- At the tail of a small quadcopter, two posts hold up the rear of the canopy. This part sits between posts and canopy, and houses the radio receiver that the owner adds.
- Datum: the post tops, z = 0; x from the centreline, y towards the tail.
- Posts: 3.5 mm across, at (±9, 20.5), tapped M2 from above.
- Canopy: its two bosses press down at z = 2.0 over the posts, and the screws pass through. Towards the centreline the bosses reach 3.25 mm from the post axes.
- Receiver: up to 12 x 12 x 4.5 mm. It must go in from above while the canopy is off, and not fall out afterwards; its two thin aerials need holding apart.
- Video antenna: a 5 mm sleeve along y, axis at x = 0, z = 5.7, needing support from below.
- Limits: a capacitor ends at y = 19.7; battery wires pass below z = −11.8.
- Light and crash-proof; 5,000 a year.

One moulding can cap the posts, hold the receiver and carry the antenna. PA6 suits it because it is tough in walls of 0.8 mm. The mould parts at the top face, and 0.6° of draft lets the deep basket release.

Lugs 2.0 mm thick fill the gap between posts and canopy. Below them, 3.7 mm seats drop 1 mm over the posts and locate the part before the screws go in.

The basket hangs 13 mm down from the top face, which leaves about 0.8 mm to the battery wires. At its tightest it is about 12.5 x 4.54 mm inside, so the thickest receiver is a close fit, to be tried on the first mouldings. The receiver stands on two bars, and the rest of the floor is open to save weight. Two saddles, front and rear, bear the antenna's sleeve, which crosses the opening 13.4 mm above the bars and so keeps the receiver in without a lid.

The bars are only 0.8 mm high, so that the largest receiver fits under the canopy. On bars of 1.6 mm, a receiver 12 mm high would stand 0.6 mm above the top face, with its front corners about 0.2 mm under the canopy's bosses, and the canopy could not seat. On these it ends 0.2 mm below the top face and 1.4 mm below the antenna.

Eyelets with 1.8 mm bores, 22.6 mm apart, hold the aerials away from each other.

CAD program (build123d, mm):

```python
"""Tail bracket. Caps the two posts. The owner's receiver stands in its cage, shut in by the antenna on the two saddles; its eyelets take the receiver's aerials. Its top face, from which the saddles rise, is z = 0 here and z = 2.0 in the brief. BRACKET_TOP and ANTENNA_Z are heights in the whole craft."""

import functools
import math
from itertools import pairwise
from build123d import *

UP = (Align.CENTER, Align.CENTER, Align.MIN)
DOWN = (Align.CENTER, Align.CENTER, Align.MAX)
SIDES = (1, -1)
M2_CLEAR = 2.2
BELLY = 4.0
PLATE_T = 4.0
DECK = BELLY + PLATE_T
POST_X, POST_Y, POST_D, POST_L = 9.0, 20.5, 3.5, 18.0
LUG_T = 2.0
BRACKET_TOP = DECK + POST_L + LUG_T
BRACKET_H, BRACKET_WALL, LUG_R, POST_SEAT_D = 3.0, 0.8, 2.5, POST_D + 0.2
EYELET_AT, EYELET_D, EYELET_BORE = (11.3, 22.9), 3.1, 1.8
CAGE_X, CAGE_Y, CAGE_R, RIB_X, NOTCH_X, NOTCH_W, NOTCH_DEPTH = 9.6, 26.5, 1.3, 4.3, 7.4, 1.1, 1.0
BASKET_H, SADDLE_W, SADDLE_H = 13.0, 4.0, 1.9  # the cage goes on down as a basket for a receiver of up to 12 x 12 x 4.5, and bears the antenna
ANTENNA_Z = 31.7
ANTENNA_D = 5.0
DRAFT = 0.6


def rounded(corners):
    """A flat face through corners (x, y, radius)."""
    edges, ends = [], []
    points = [Vector(x, y) for x, y, _ in corners]
    for k, (point, (_, _, radius)) in enumerate(zip(points, corners)):
        back, on = (points[k - 1] - point).normalized(), (points[(k + 1) % len(points)] - point).normalized()
        reach = radius / math.tan(math.radians(back.get_angle(on)) / 2) if radius else 0
        ends.append((point + back * reach, point + on * reach))
        if radius:
            edges.append(Edge.make_tangent_arc(ends[-1][0], -back, ends[-1][1]))
    edges += [Edge.make_line(a[1], b[0]) for a, b in pairwise(ends + ends[:1])]
    face = Face(Wire(edges))
    return face if face.normal_at().Z > 0 else -face


def both_sides(half):
    """The corners of a half outline, then those of its mirror image."""
    return half + [(-x, y, radius) for x, y, radius in reversed(half) if x]


def paired(x, y):
    return [(side * x, y) for side in SIDES]


POSTS = paired(POST_X, POST_Y)


def cage_form(less):
    """The cage's outside, or what lies so much within it, from its top at z = 0 to its floor."""
    front, round_post = POST_Y - BRACKET_WALL / 2 + less, POST_SEAT_D / 2 + less
    with BuildPart() as form:
        extrude(rounded(both_sides([(CAGE_X - less, front, 0), (CAGE_X - less, CAGE_Y - less, CAGE_R - less)])), -BASKET_H, taper=DRAFT)
        with Locations(POSTS):
            Cone(round_post + BASKET_H * math.tan(math.radians(DRAFT)), round_post, BASKET_H, align=DOWN, mode=Mode.SUBTRACT)
    return form.part


@functools.cache
def cage_well():
    """The room for the receiver, open below between the two bars that it stands on."""
    with BuildPart() as well:
        add(cage_form(BRACKET_WALL))
        with Locations([(x, y, -BASKET_H) for x, y in paired(RIB_X, POST_Y)]):
            Box(BRACKET_WALL, CAGE_Y - POST_Y, BRACKET_WALL, align=(Align.CENTER, Align.MIN, Align.MIN), mode=Mode.SUBTRACT)  # low, so that a receiver 12 high ends below the top face
    return well.part


with BuildPart() as bracket:
    add(cage_form(0))
    with BuildSketch():
        with Locations(POSTS):
            Circle(LUG_R)
        with Locations(paired(*EYELET_AT)):
            Circle(EYELET_D / 2)
    extrude(amount=-BRACKET_H)
    add(cage_well(), mode=Mode.SUBTRACT)
    with Locations(POSTS):
        Hole(M2_CLEAR / 2)
    with Locations([(x, y, -LUG_T) for x, y in POSTS]):
        Cylinder(POST_SEAT_D / 2, BRACKET_H, align=DOWN, mode=Mode.SUBTRACT)
    with Locations(paired(*EYELET_AT)):
        Hole(EYELET_BORE / 2)
    with Locations(paired(NOTCH_X, CAGE_Y)):
        Box(NOTCH_W, 4 * BRACKET_WALL, NOTCH_DEPTH, align=DOWN, mode=Mode.SUBTRACT)
    with Locations((0, POST_Y), (0, CAGE_Y - BRACKET_WALL / 2)):
        Box(SADDLE_W, BRACKET_WALL, SADDLE_H, align=UP)
    with Locations(Plane.XZ.offset(-CAGE_Y)):
        with Locations((0, ANTENNA_Z - BRACKET_TOP)):
            Cylinder(ANTENNA_D / 2, CAGE_Y, mode=Mode.SUBTRACT)

result = bracket.part
```
